- Links a robot's tool flange to a laser scanner and a cable mast.
- Datum: the flange's axis and this part's rear face; x points to the mast's side.
- Rear: an adapter with six M8 screws on a 100 mm circle, from 30° off x, and an 8 mm pin at x 50. The screws go in from the front.
- Scanner: hangs between two side plates, 208 mm apart inside. On each side, M6 screws at x −33 and 79 and 6 mm dowels at x −19 and 65, all 9.5 mm ahead of the rear face.
- Mast: a 7.94 mm plate, lies on the front, M8 screws at x 86 and 113, y ±40.
- Room: the scanner's neck begins 35 mm ahead of the rear face, and reaches to x 90.
- Load: 60 kg, centred 280 mm ahead. The head's aim must survive refitting.
- 400 a year.

All the interfaces lie on a flat plate's faces or edges, so I use 19.05 mm 6061-T6 plate, laser-cut to 186 × 210 mm, milled to 208 mm across the two edges that carry the head, and anodised. A laser's cut through 19 mm is too rough and tapered to seat the side plates. It reaches from x −60 to 126, which takes in the mast's screws.

The thickness comes from the edges: an M6 thread in the middle leaves 6.5 mm of metal on either side. It also gives the mast's M8 threads more than two diameters, and leaves 16 mm in front for the flange screws' heads. Under the neck's edge, the mast and an 8 mm cap head would fill those 16 mm to within 0.1 mm, which is less than the plates' tolerance. So I give the mast's two screws at x 86 button heads, 4.4 mm high, which leaves over 3 mm.

The 60 kg bends the joint with 60 × 9.81 × 0.28 = 165 Nm. Half goes to each side, where two dowels 84 mm apart take about 1 kN each, or 35 MPa. The dowels also bring the head back to the same aim after it has been off. Their holes and all the threads are made in a jig.

The plate itself must also come back to the same place on the flange. With one pin, its 9 mm screw holes would let it turn 0.3° either way, or 5 mm a metre, when it is refitted. So it has a slot at x −50, milled 8.02 mm wide and 10 mm long in x, for a second 8 mm pin. Over the 100 mm between the pins, 0.02 mm of play leaves 0.2 mm a metre. The same six screws hold the adapter, so a pin in the adapter would shift with it. I therefore ask the flange's designer to press the second pin into the flange, as long as the one at x 50, and the adapter's designer for a 9 mm hole to let it through. A second round hole would jam unless its spacing matched that of the pins within 0.02 mm.

The part in CadQuery (millimetres):

```python
"""Back plate. The origin lies on the flange's axis, 178 mm behind the rear face."""

import math
import cadquery as cq

PITCH = {6: 1, 8: 1.25}
TAP_DRILL = {6: 5, 8: 6.8}
CLEAR = {6: 6.6, 8: 9}

SMALL_DOWEL = (6, 20)
FLANGE_PIN = 8
BACK_PLATE_Z, BACK_PLATE, BACK_PLATE_RISE = 178, (186, 208, 19.05), 33
HEAD_Z = BACK_PLATE_Z + BACK_PLATE[2]
BACK_PLATE_PIN = FLANGE_PIN + 0.02
BACK_PLATE_SLOT = (10, BACK_PLATE_PIN)  # for the flange's second pin, which keeps the plate from turning
SIDE_RISE = 23
SIDE_TAPS = (6, 16)
DOWEL_PITCH = 84  # between the two dowels on each side, which hold the head's aim
MAST_TAPS = [(x, y) for x in (86, 113) for y in (-40, 40)]  # button heads at x 86, under the scanner's neck


def drilled(d, start, end):
    """The half section of a drilled hole from one depth to another, with the drill's point."""
    return [(d / 2, -start), (d / 2, -end), (0, -end - d / 2 * math.tan(math.radians(20)))]


plate = (
    cq.Workplane("XY", origin=(BACK_PLATE_RISE, 0, BACK_PLATE_Z))
    .rect(*BACK_PLATE[:2])
    .extrude(BACK_PLATE[2])
    .faces(">Z")
    .workplane(origin=(0, 0, HEAD_Z))
    .polarArray(50, 30, 360, 6)
    .hole(CLEAR[8])
    .pushPoints([(50, 0)])
    .hole(BACK_PLATE_PIN)
    .pushPoints([(-50, 0)])
    .slot2D(*BACK_PLATE_SLOT)
    .cutThruAll()
    .pushPoints(MAST_TAPS)
    .hole(8)
)

side = (SIDE_RISE, BACK_PLATE[1] / 2, 187.5)
d, depth = SIDE_TAPS
tap = (
    cq.Workplane("XY", origin=side)
    .polyline([(0, 0), (d / 2, 0), (d / 2, -depth), *drilled(TAP_DRILL[d], depth, depth + 2 * PITCH[d])])
    .close()
    .revolve(360, (0, 0), (0, 1))
)
back_dowels = (
    cq.Workplane("XZ", origin=side)
    .pushPoints([(-DOWEL_PITCH / 2, 0), (DOWEL_PITCH / 2, 0)])
    .circle(SMALL_DOWEL[0] / 2)
    .extrude(14)
)

for tool in (tap.translate((-56, 0, 0)), tap.translate((56, 0, 0)), back_dowels):
    plate = plate.cut(tool).cut(tool.mirror("XZ"))

result = plate
```
